Between belly and tail fin of a small jointed narwhal sits a tapering section, 14 mm long from joint to joint, that nothing else supports. Measured from its front joint, the belly ends at 9.6 mm wide and 9.3 mm high, and the tail fin begins at x = 14 with a root 5 mm wide and 3.5 mm thick. Each joint is a flat strip, 5 mm wide, 0.175 mm thick and 6.4 mm long, its ends rounded to a radius of 4.5 mm with a 0.8 mm flat in the middle, across a gap of 0.6 mm; the front one can bend 18.5° each way, the rear one 15°, and both flex once in each swimming cycle. The faces of both neighbours slope back from a ridge at mid height, the belly's by 6.5° and the tail fin's by 3°. Forces are a few grams' weight in swimming; if the figure is held, a wire pushes on the tail fin with up to 1.1 N, 6.3 mm behind the rear joint. The yearly need is 400.

Small as it is, this section has to hold two strips, and its thin end decides the details. It is routed in walnut from two sides and tapers from 9.6 × 9.3 mm to about 5.4 × 4 mm.

Both ends are bevelled from a ridge at mid height. The front slopes 6.5°, for the wide bend there. At the rear 3° is enough, because on so low a face the 0.6 mm gap alone gives a large angle.

The slits are 0.4 mm wide and 2.9 mm deep, with mouths of 1 × 1.1 mm that keep glue off the bending length. At the rear the cutter's path is wider than the wood, so slit and mouth run out through both flanks. Lips of about 1.4 mm remain above and below. The strip's edges can be seen there, which I accept. At the front both cuts only just stay inside: at the ridge 0.15 mm of wood is left outside the slit and 0.3 mm outside the mouth. These edges can chip under the cutter, which harms only the looks.

If the figure is held, 1.1 N acts about 20 mm behind the front joint. Levered over the face's half height of 4.6 mm, it pulls the strip with about 5 N. Each end has some 16 mm² of glue, counting both sides, so the glue sees 0.3 N/mm², which is low for a glued lap.

The part in CadQuery (millimetres):

```python
"""Tail stock: section 3 of the jointed figure, counted from 0 at the head. x = 0 is its front joint.

Wires carry the head, the belly and the flukes (the tail fin).
"""

import math
import cadquery as cq

SKIN = [  # station, width, height
    (0, 2.4, 2.4), (0.6, 4.6, 4.8), (1.6, 6.8, 7.2), (3.2, 8.8, 9.4), (6, 10.8, 11.5), (11, 12.4, 13.2), (17.5, 13.2, 14.2),
    (24, 13.5, 14.5), (31.5, 12.9, 13.7), (38, 11.7, 12.1), (46, 9.6, 9.3), (53, 7.4, 6.6), (61, 5, 3.4),
]
FULLNESS = 2.4  # 2 would be an ellipse
STATIONS = (0, 17.5, 31.5, 46, 60)  # where head, chest, belly, tail stock and flukes begin
GAP, BEVELS = 0.6, (3, 6.5, 6.5, 3)  # between the ridges of two sections; slope of their faces at each joint
SLIT_W, SLIT_DEPTH, SLIT_FLAT, SAW_D = 0.4, 2.9, 0.8, 9  # left by a keyseat cutter that runs SLIT_FLAT across
MOUTH_W, MOUTH_DEPTH, MOUTH_FLAT = 1, 1.1, 3  # at the narrow tail root, slit and mouth run out through the flanks


def sin(degrees):
    return math.sin(math.radians(degrees))


def cos(degrees):
    return math.cos(math.radians(degrees))


def tan(degrees):
    return math.tan(math.radians(degrees))


def skin():
    """The body from nose to tail root, before it is cut into sections."""
    unit = [(math.copysign(abs(sin(a)) ** (2 / FULLNESS), sin(a)), math.copysign(abs(cos(a)) ** (2 / FULLNESS), cos(a))) for a in range(0, 360, 30)]
    wires = [
        cq.Workplane("YZ", origin=(station, 0, 0))
        .spline([(y * width / 2, z * height / 2) for y, z in unit], periodic=True, makeWire=True)
        .val()
        for station, width, height in SKIN
    ]
    return cq.Workplane(obj=cq.Solid.makeLoft(wires))


def section_ends(k):
    """The ridges at which section k ends, as (x, way into the wood, bevel)."""
    return [(GAP / 2, 1, BEVELS[k - 1]), (STATIONS[k + 1] - STATIONS[k] - GAP / 2, -1, BEVELS[k])]


def saw_cut(x, way, depth, flat, width):
    """What a keyseat cutter takes from a ridge at x, going that way into the wood."""
    return (
        cq.Workplane("XY", origin=(x + way * (depth - SAW_D / 2), 0, 0))
        .slot2D(flat + SAW_D, SAW_D, 90)
        .extrude(width / 2, both=True)
    )


def section(k, blank):
    """Section k of the blank, with bevelled faces and a slit for each spine strip."""
    reach = 100
    piece = blank
    for x, way, bevel in section_ends(k):
        lean = x + way * 10 * tan(bevel)
        beyond = (
            cq.Workplane("XZ")
            .polyline([(x, 0), (lean, 10), (x - way * reach, 10), (x - way * reach, -10), (lean, -10)])
            .close()
            .extrude(reach, both=True)
        )
        piece = (
            piece.cut(beyond)
            .cut(saw_cut(x, way, SLIT_DEPTH, SLIT_FLAT, SLIT_W))
            .cut(saw_cut(x, way, MOUTH_DEPTH, MOUTH_FLAT, MOUTH_W))
        )
    return piece


k = 3

result = section(k, skin().translate((-STATIONS[k], 0, 0)))
```
